The coil former of a 40 W mains transformer carries four taped windings, 14 mm wide with 2 mm margins and 4.6 mm deep in all, inside a 28 g ferrite core with a 9.46 mm centre leg, a window 22.7 mm across and 22 mm long, and a body 9.5 mm thick. Its axis lies 13 mm above a circuit board; from the coil's middle, six 1 mm mains pins stand in a row at 12.7 mm with 5.08 mm pitch, and six output pins at 16.5 mm on the other side with 3.81 mm pitch, each with a lead of up to 1 mm (0.8 mm bare) wrapped 1.6 mm high above the board and soldered. Bare output ends stay 8 mm from the mains windings for a 3 kV test, and 100,000 are needed a year.

Leads are soldered to pins held in the plastic, so I choose bakelite, which does not melt, and mould it round the pins. Two slides form the bore.

The tube is 12.6 mm outside. Its 10 mm bore opens 0.5° each way from the middle, which leaves walls of 1.2 mm at the ends. Flanges of 21.8 mm clear the core by 0.45 mm at each side. Inside each, a step 2.1 mm wide and 0.75 mm high forms the first winding's margin.

A bar below each flange grips its pins over 4.1 mm and carries the core. It stands on 2.4 mm feet, so the 1.6 mm wraps fit beneath it.

Mains leads leave through one flange and output leads through the other. Their 1.1 mm slots open towards the board, so they need no slides. The output's bare wraps begin 16.5 - 0.5 - 0.8 - 7 = 8.2 mm from the mains windings.

The part in CadQuery (millimetres):

```python
"""Bobbin. The origin is the coil's middle, its axis runs along z, and the board's face lies at x = -13, so up is +X."""

from itertools import accumulate
from math import copysign, radians, tan
import cadquery as cq

DRAFT = 0.5
FIT, PLAY = 0.1, 0.2
GRID = 2.54
TAIL = 3
AXIS_H = 13
CORE_LEG = 9.5
BOBBIN_BORE, BOBBIN_TUBE, BOBBIN_D, BOBBIN_L, FLANGE = 10, 12.6, 21.8, 21, 1.2
PIN_BAR_W, PIN_EDGE, BOBBIN_FOOT, BOBBIN_FOOT_W = 32, 2.3, 2.4, 1.6
ROW_PINS = 6
PIN_D = 1
PIN_L = 9.5
PRIMARY_ROW, PRIMARY_PITCH = -5 * GRID, 2 * GRID
SECONDARY_ROW, SECONDARY_PITCH = 6.5 * GRID, 1.5 * GRID  # its bare ends lie 8 from the mains windings
WINDING_L, TAPE, TAPE_W = 14, 0.15, BOBBIN_L - 2 * (FLANGE + PLAY)
SLOT_W, SLOT_L, SLOT_H, SLOT_PITCH = 1.1, (BOBBIN_L - WINDING_L) / 2, 10.5, 2.4  # for the leads
LAYER_R = list(accumulate((BOBBIN_TUBE / 2, 0.75, TAPE, 2.05, TAPE, 0.75, TAPE, 0.45, TAPE)))


def row(count, pitch, centre=0):
    return [centre + (n - (count - 1) / 2) * pitch for n in range(count)]


BOBBIN_PINS = [(y, z) for z, pitch in ((PRIMARY_ROW, PRIMARY_PITCH), (SECONDARY_ROW, SECONDARY_PITCH)) for y in row(ROW_PINS, -pitch)]
SLOT_Y = 2 * row(ROW_PINS, -SLOT_PITCH)  # one for each pin


def tapered_block(base, length, width, height, taper):
    """A block on the base workplane, each side leaning inward by the taper."""
    inset = 2 * height * tan(radians(taper))
    return (
        base.rect(length, width)
        .workplane(offset=height)
        .rect(length - inset, width - inset)
        .loft()
    )


def lead_slots(pins):
    """The ways of these pins' leads: across the margin, and down through the flange and the pin bar."""
    slot = tapered_block(cq.Workplane("XY"), SLOT_L, SLOT_W, SLOT_H, -DRAFT).val()
    return (
        cq.Workplane("ZY", origin=(SLOT_H - AXIS_H, 0, 0))
        .pushPoints([(copysign((WINDING_L + SLOT_L) / 2, BOBBIN_PINS[n][1]), SLOT_Y[n]) for n in pins])
        .eachpoint(lambda loc: slot.moved(loc), True)
    )


end, rim, seat = BOBBIN_L / 2, BOBBIN_D / 2, (CORE_LEG + FIT) / 2
bobbin = (
    cq.Workplane("XZ")
    .polyline([(0, WINDING_L / 2), (LAYER_R[0], WINDING_L / 2), (LAYER_R[1], WINDING_L / 2 + FIT), (LAYER_R[1], TAPE_W / 2),
               (rim, end - FLANGE), (rim, end), (0, end)])
    .close()
    .revolve(360, (0, 0, 0), (0, 1, 0))
    .mirror("XY", union=True)
)
for near, far in ((FLANGE - end, PRIMARY_ROW - PIN_EDGE), (end - FLANGE, SECONDARY_ROW + PIN_EDGE)):
    base = cq.Workplane("ZY", origin=(-seat, 0, (near + far) / 2))  # pin bar, which carries the core
    bobbin = bobbin.union(tapered_block(base, abs(far - near), PIN_BAR_W, AXIS_H - seat, 1))

# each bar stands on two feet
foot_gap = cq.Workplane("XY", origin=(-AXIS_H, 0, 0)).box(2 * BOBBIN_FOOT, PIN_BAR_W - 2 * BOBBIN_FOOT_W, 2 * BOBBIN_L)
tube = cq.Workplane("XY").cylinder(BOBBIN_L + PLAY, BOBBIN_TUBE / 2)
bore_r = BOBBIN_BORE / 2
mouth_r = bore_r + BOBBIN_L * tan(radians(DRAFT))
bore = (
    cq.Workplane("XZ")
    .polyline([(0, -BOBBIN_L), (mouth_r, -BOBBIN_L), (bore_r, 0), (mouth_r, BOBBIN_L), (0, BOBBIN_L)])
    .close()
    .revolve(360, (0, 0, 0), (0, 1, 0))
)
pins = cq.Workplane("YZ", origin=(-AXIS_H - TAIL, 0, 0)).pushPoints(BOBBIN_PINS).circle(PIN_D / 2).extrude(PIN_L)

result = (
    bobbin.cut(foot_gap)
    .cut(lead_slots(range(len(BOBBIN_PINS))))
    .union(tube)
    .cut(bore)
    .cut(pins)
)
```
